At each corner of a drone's square frame, this part joins two beams and one rotor arm. The datum is the point where the beams' centre lines cross at right angles; the arm leaves outward along their bisector, in the same plane. The beams are box tubes of 40 × 60 mm outside and 36 × 56 mm inside. They end 55 mm from the datum and have upright M6 bolts through them at 67 and 99 mm. The arm is a carbon tube of 60 mm outside diameter. At peak its rotors lift 808 N, 882 mm out from the datum. Four 6 mm wires and a 3.5 mm lead pass from the frame into the arm. It works outdoors in spray, every gram counts, and 240 a year are needed.

The lift gives 808 × 0.882/√2 = 504 N m in each beam. I put plugs inside the beams, so that the bolts can't squeeze the box walls together. Each is 35.7 × 55.7 mm and 55 mm long, with 0.3 mm of play. Two 22 mm bores lighten it, and an 18 mm window opens between the bolts. Even if the section at the window took the whole moment, it would see only about 60 MPa.

The carbon tube can't be welded or safely threaded, so it is bonded into a 60.2 mm socket 69 mm deep. Cross holes of 5 mm take grooved pins, which hold the arm's angle while the glue sets. Behind the socket a 40 mm bore lets the wires through.

Milling from a 6061 block suits 240 a year and keeps socket and plugs true to each other. The inside corners in the crotch of the V, and where its legs meet the arm's socket, have 8.5 mm radii for the cutter. The shoulders between plugs and body are square, to meet the beams' ends.

CAD program (CadQuery, mm):

```python
"""Corner node."""

import math
import cadquery as cq

CLEAR = {3: 3.4, 4: 4.5, 5: 5.5, 6: 6.6, 8: 9}  # clearance holes
LEAD_IN = 0.5


def both(v):
    return -v, v


def point_length(d, angle=118):
    return d / 2 / math.tan(math.radians(angle / 2))


RING = 200
BEAM_W, BEAM_H, BEAM_WALL, BEAM_L = 40, 60, 2, 290
PLUG_L, PLUG_PLAY, PLUG_BOLTS, PLUG_WINDOW = 55, 0.3, 16, 18
PLUG_AT = 117  # middle of a plug's two bolts, along the beam
PLUG_CORE, PLUG_CORE_Z, PLUG_CORE_L = 22, 13, 60  # two holes along each plug lighten it
NODE_H, NODE_BACK, NODE_FLOOR, NODE_FRONT, NODE_END, NODE_WAY, NODE_DOWEL = 68, -44, -12, 22, 57, 40, 42
TUBE_SEAT = 60.2
SLEEVE_D = 70
SLEEVE_FLATS = 68
DOWEL_D = 5


def drill(d, depth, angle=118):
    """A blind hole that ends in the drill's point, down from the origin."""
    profile = [(0, 0), (d / 2, 0), (d / 2, -depth), (0, -depth - point_length(d, angle))]
    return cq.Workplane("XZ").polyline(profile).close().revolve(360, (0, 0, 0), (0, 1, 0)).val()


def on_plug(along, side, across=0):
    """A point of a node's plug, by its distance from where the beams cross; across counts outward."""
    return (across - along) / math.sqrt(2), side * (along + across) / math.sqrt(2)


PLUG_START = RING - BEAM_L / 2
PLUG_W, PLUG_H = BEAM_W - 2 * BEAM_WALL - PLUG_PLAY, BEAM_H - 2 * BEAM_WALL - PLUG_PLAY
NODE_BOLTS = [on_plug(RING - PLUG_AT + e, side) for side in (-1, 1) for e in both(PLUG_BOLTS)]
NODE_WINDOWS = [on_plug(RING - PLUG_AT, side) for side in (-1, 1)]
PLUG_TIPS = [
    cq.Plane(origin=(*on_plug(PLUG_START + PLUG_L, side), 0), xDir=(0, 0, 1), normal=(*on_plug(1, side), 0))
    for side in (-1, 1)
]


def node_body(reach, height, nose=0):
    """The V of a node, its legs cut off at reach, with a lead-in of nose."""
    w, neck = PLUG_W / 2, SLEEVE_D / 2
    crotch, waist = (NODE_BACK, -NODE_BACK - w * math.sqrt(2)), (w * math.sqrt(2) - neck, neck)
    tip = [on_plug(reach - nose, 1, w), on_plug(reach, 1, w - nose), on_plug(reach, 1, nose - w), on_plug(reach - nose, 1, -w)]
    half = [(NODE_FRONT, neck), waist, *(tip if nose else tip[1:3]), crotch]
    rounded = [(x, s * y) for x, y in (crotch, waist) for s in (-1, 1)]
    return (
        cq.Workplane("XY")
        .polyline(half + [(x, -y) for x, y in reversed(half)])
        .close()
        .extrude(height / 2, both=True)
        .edges("|Z")
        .filter(lambda e: any(math.dist((e.Center().x, e.Center().y), p) < 0.01 for p in rounded))
        .fillet(8.5)
    )


sleeve = (
    cq.Workplane("YZ", origin=(NODE_FRONT, 0, 0))
    .circle(SLEEVE_D / 2)
    .extrude(NODE_END - NODE_FRONT)
    .intersect(cq.Workplane("XY").box(4 * NODE_END, SLEEVE_FLATS, SLEEVE_FLATS))
)

bore = (
    cq.Workplane("XY")
    .polyline([
        (NODE_BACK - 8, 0),
        (NODE_BACK - 8, NODE_WAY / 2),
        (NODE_FLOOR, NODE_WAY / 2),
        (NODE_FLOOR, TUBE_SEAT / 2),
        (NODE_END - LEAD_IN, TUBE_SEAT / 2),
        (NODE_END, TUBE_SEAT / 2 + LEAD_IN),
        (NODE_END, 0),
    ])
    .close()
    .revolve(360, (0, 0, 0), (1, 0, 0))
)

node = (
    node_body(PLUG_START, NODE_H)
    .union(node_body(PLUG_START + PLUG_L, PLUG_H, nose=1))
    .union(sleeve)
    .cut(bore)
    .copyWorkplane(cq.Workplane("XY", origin=(0, 0, NODE_H / 2)))
    .pushPoints(NODE_BOLTS)
    .hole(CLEAR[6])
    .pushPoints(NODE_WINDOWS)
    .hole(PLUG_WINDOW)
    .pushPoints([(NODE_DOWEL, 0)])
    .hole(DOWEL_D)
)

core = drill(PLUG_CORE, PLUG_CORE_L)
for tip in PLUG_TIPS:
    node = (
        node.copyWorkplane(cq.Workplane(tip))
        .pushPoints([(z, 0) for z in both(PLUG_CORE_Z)])
        .cutEach(lambda loc: core.moved(loc), True)
    )

result = node
```
